On each outer arm of a spraying drone, a hose runs to the nozzle below the rotor. This part keeps it under the arm. It also stops the arm's locking sleeve from sliding further out when it is unscrewed.

- Arm: smooth carbon tube, 40 mm across, which must not be drilled.
- Hose: 8 mm, parallel to the tube and below it. Its end is free when it is fitted. It must not drop out in flight.
- Locking sleeve: slides on the tube with a 40.8 mm bore, and is pushed against this part by hand. Outside it is 49 mm across at the end that meets this part, and widens to 56.6 mm. The hose passes under it on its way from the inner arm.
- The tube's outer end is free when the part is fitted. The part can be shifted by hand to suit the nozzle.
- Mist, sun and vibration, 0 to 45 °C.
- 16,000 a year.

With no holes allowed in the tube, the part has to hold by its own grip. I mould it in TPU as a closed elastic band. Its bore is 38.2 mm on a 40 mm tube, a stretch of almost 5%. That holds against vibration but still moves under a firm hand.

The band is 8 mm wide and 43.2 mm across outside. This is more than the sleeve's 40.8 mm bore, so the sleeve stops against it.

The hose passes through a closed eye below, with an 8.2 mm bore and a 1.9 mm wall. A snap-in clip would be easier to load, but in a material this soft it could open in flight. The hose can be threaded from its end, so the eye costs nothing in use. The mould parts in the middle of the width, and the ring needs no slides.

The eye hangs below the band on a web 6 mm wide, to make room for the sleeve. With an eye directly on the band, 6 mm higher, the top of the hose would lie about 23.4 mm below the tube's axis, but the sleeve reaches 24.5 mm at its end and 28.3 mm at its widest. Pushed against the ring, it would run into the hose and force it down by up to 5 mm close to the eye. On the web, with the band stretched on the tube, the top of the hose lies about 29.4 mm below the axis and clears the sleeve by about 1 mm.

The model, in CadQuery:

```python
"""Tube hose ring."""

import cadquery as cq

ARM_H = 40
RING_W, RING_T, RING_STRETCH, HOSE_D, EYE_WALL = 8, 1.6, 0.9, 8, 2
TUBE_D = 40
EYE_DROP, WEB_W = 6, 6  # the eye hangs on a web, so that the hose clears the locking sleeve


def station(x):
    return cq.Workplane("YZ").workplane(offset=x)


def disc(d, place=(0, 0)):
    return station(-RING_W / 2).moveTo(*place).circle(d / 2).extrude(RING_W)


outside = disc(TUBE_D + 2 * RING_T)
inside = disc(TUBE_D - 2 * RING_STRETCH)

eye = (0, -ARM_H / 2 - 1 - RING_T - HOSE_D / 2 - EYE_DROP)
# the web; the two bores trim its ends
web = cq.Workplane("XY").box(RING_W, WEB_W, -eye[1]).translate((0, 0, eye[1] / 2))

ring = (
    outside
    .union(disc(HOSE_D + 2 * EYE_WALL, eye))
    .union(web)
    .cut(disc(HOSE_D + 0.2, eye))
    .cut(inside)
)

result = ring
```
